Swimmers lose loose caps. This piece ties the screw cap of a robot's charging socket to the socket itself.

Heights are from the socket's flange, in mm.

- The socket has a neck of 22 diameter, 1.2 high, directly above its 30 diameter flange. Above the neck is an M24 x 1.5 thread.
- The cap, 31 across, screws down until its underside is 1 above the flange; whatever lies there sets how far its seal is squeezed.
- On top of the cap, from 25 up, is a button: neck 4 in diameter and 1.3 high, head 4.5.
- The cap must turn freely while it is screwed, and must rise 20 to come off the socket.
- It is bent thousands of times, in sun and chlorinated water.
- No tool or extra fastener for fitting it.

Yearly need: 20,000.

Polypropylene bends again and again without cracking and stands pool water. Sun makes it brittle in time, but the strap is cheap and comes off by hand. A flat strap can be cut from 1 mm sheet on a steel-rule die and bent hot over a form, so it needs no mould.

The thickness is the 1 mm that the cap stands off the flange. The large eye has a 22.4 mm hole, too small to slip over the M24 thread. Nor does it run down freely like a nut, since 1 mm sheet meets the thread's flanks at about 23.5 mm. It is pressed and turned down by hand, best warm from hot water, and stretches by 5 to 7% on the way; polypropylene yields at about 10%. Then it lies loose in the 22 mm neck. The small eye, 4.1 mm, snaps over the 4.5 mm head, and the cap turns in it.

Between them runs a 6 mm wide strap with a half loop of 12.1 mm inside radius, which brings the small eye to the button's height. Between the eyes' rims it is about 55 mm long. The raised cap needs about 52 mm, since the strap runs round its edge.

CAD program (FreeCAD, mm):

```python
"""Cap tether."""

import FreeCAD as App
import Part
from FreeCAD import Vector

CAP_H = 24
TETHER_T, TETHER_LEG = 1, 18


def tether_eye(d, hole):
    """One end of the cap's strap, flat, with its leg toward +Y."""
    eye = Part.makeCylinder(d / 2, TETHER_T)
    eye = eye.fuse(Part.makeBox(6, TETHER_LEG, TETHER_T, Vector(-3, 0, 0)))
    return eye.cut(Part.makeCylinder(hole / 2, TETHER_T))


TETHER_EYES = ((31, 22.4), (11, 4.1))  # the large one is stretched over the socket's thread into its neck
TETHER_R = (CAP_H + 0.2) / 2

large_eye = tether_eye(*TETHER_EYES[0])
small_eye = tether_eye(*TETHER_EYES[1]).translated(Vector(0, 0, 2 * TETHER_R + TETHER_T))

# half ring that joins the two legs
outer_r = TETHER_R + TETHER_T
bottom_out = Vector(-3, TETHER_LEG, 0)
bottom_in = Vector(-3, TETHER_LEG, TETHER_T)
top_in = Vector(-3, TETHER_LEG, 2 * TETHER_R + TETHER_T)
top_out = Vector(-3, TETHER_LEG, 2 * outer_r)
profile = Part.Wire([
    Part.Arc(bottom_out, Vector(-3, TETHER_LEG + outer_r, outer_r), top_out).toShape(),
    Part.LineSegment(top_out, top_in).toShape(),
    Part.Arc(top_in, Vector(-3, TETHER_LEG + TETHER_R, outer_r), bottom_in).toShape(),
    Part.LineSegment(bottom_in, bottom_out).toShape(),
])
bend = Part.Face(profile).extrude(Vector(6, 0, 0))

tether = large_eye.multiFuse([small_eye, bend]).removeSplitter()

result = tether
Part.show(result)
```
